Cables from all over a veneer line run in an open-topped tray along its side. In this length of the tray they turn down into a vertical duct.

Datum: the middle of the tray's floor.
1. The tray's neighbours butt against it 1140 mm to each side. They are 460 mm wide and 95 high outside.
2. It lies on two brackets, 820 mm each way along it, each with M6 threads 195 mm to both sides of the middle.
3. The vertical duct joins the underside. Its inside is 96 mm deep across the tray, from 122 to 218 mm toward the line. Three bundles of cable go down into it, 420, 550 and 680 mm along from the middle.
4. A lid drops over the top and is held by two 4.2 mm tapping screws in the wall away from the line, 1000 mm each way along and 85 mm up.
5. It carries about 30 kg of cable.
6. Ten a year.

A folded channel gives floor and walls in one piece, and its 95 mm walls stiffen it over the 1640 mm between brackets. So 1.9 mm sheet is enough for 30 kg of cable. At ten a year I laser-cut the blank with all its holes and fold it twice.

The three openings are 80 mm in diameter. The duct inside is 96 mm deep, so each leaves at least 5 mm on either side and no cut edge hangs over the duct's wall. At 130 mm pitch, 50 mm of floor remains between them.

The cables bend down over the openings' edges, and 1.9 mm of bare laser-cut steel can cut their sheaths. So I have each opening deburred and, after painting, fitted with a rubber grommet for an 80 mm hole in 2 mm sheet before any cable is laid. The grommet's lip under the floor may be 5 mm wide at most, to clear the duct's wall.

The four fixing holes are 7 mm for M6, which gives a little room to line the tray up with its neighbours. The lid's screws cut their own thread in two 3.2 mm holes. S235 lets the duct be welded on underneath, and paint then covers both.

The part in CadQuery (millimetres):

```python
"""Riser trough.

x runs across the tray, away from the line, y up and z along it. Zero is under the middle of the floor's width, at the end
farther from the vertical duct; the brief's datum is at z = 1140.
"""

import cadquery as cq


def row(count, pitch, middle=0):
    return [middle + (k - (count - 1) / 2) * pitch for k in range(count)]


T2 = 1.9
CLEAR = {5: 5.5, 6: 6.6, 8: 9, 10: 11, 12: 13.5, 14: 15.5, 16: 18}  # clearance holes by thread
DUCT_L = 2280
DUCT_FIXINGS = row(2, 1640)
LID_SCREWS = row(2, 2000)
TROUGH = (460, 95)
TROUGH_X = 1935
TROUGH_Y = row(4, DUCT_L, 4540)
TROUGH_FIXINGS = [(x, z) for x in row(2, 390) for z in DUCT_FIXINGS]
RISER_X = 1715
RISER_Y = 5130
RISER_OPENINGS = row(3, 130, RISER_Y)


def channel(width, height, thickness, length):
    """An open channel of these outer sizes, its back on y = 0."""
    inside = (
        cq.Workplane("XY", origin=(0, thickness, 0))
        .box(width - 2 * thickness, height - thickness, length, centered=(True, False, False))
        .edges("|Z and <Y")
        .fillet(1.5 * thickness)
    )
    return (
        cq.Workplane("XY")
        .box(width, height, length, centered=(True, False, False))
        .edges("|Z and <Y")
        .fillet(2.5 * thickness)
        .cut(inside)
    )


TROUGH_HOLES = [(x, z, CLEAR[6] + 0.4) for x, z in TROUGH_FIXINGS]
length = DUCT_L
screws = LID_SCREWS
holes = TROUGH_HOLES + [(RISER_X + TROUGH[1] / 2 - TROUGH_X, TROUGH_Y[2] - y, 80) for y in RISER_OPENINGS]  # deburred, for rubber grommets

width, height = TROUGH
pilots = (
    cq.Workplane("YZ", origin=(width / 2 - 2 * T2, 0, 0))
    .pushPoints([(height - 10, length / 2 + z) for z in screws])
    .circle(3.2 / 2)
    .extrude(3 * T2)
)

result = channel(width, height, T2, length).cut(pilots)
for x, z, d in holes:
    result = result.cut(
        cq.Workplane("XZ", origin=(0, 2 * T2, 0)).center(x, length / 2 + z).circle(d / 2).extrude(3 * T2)
    )
```
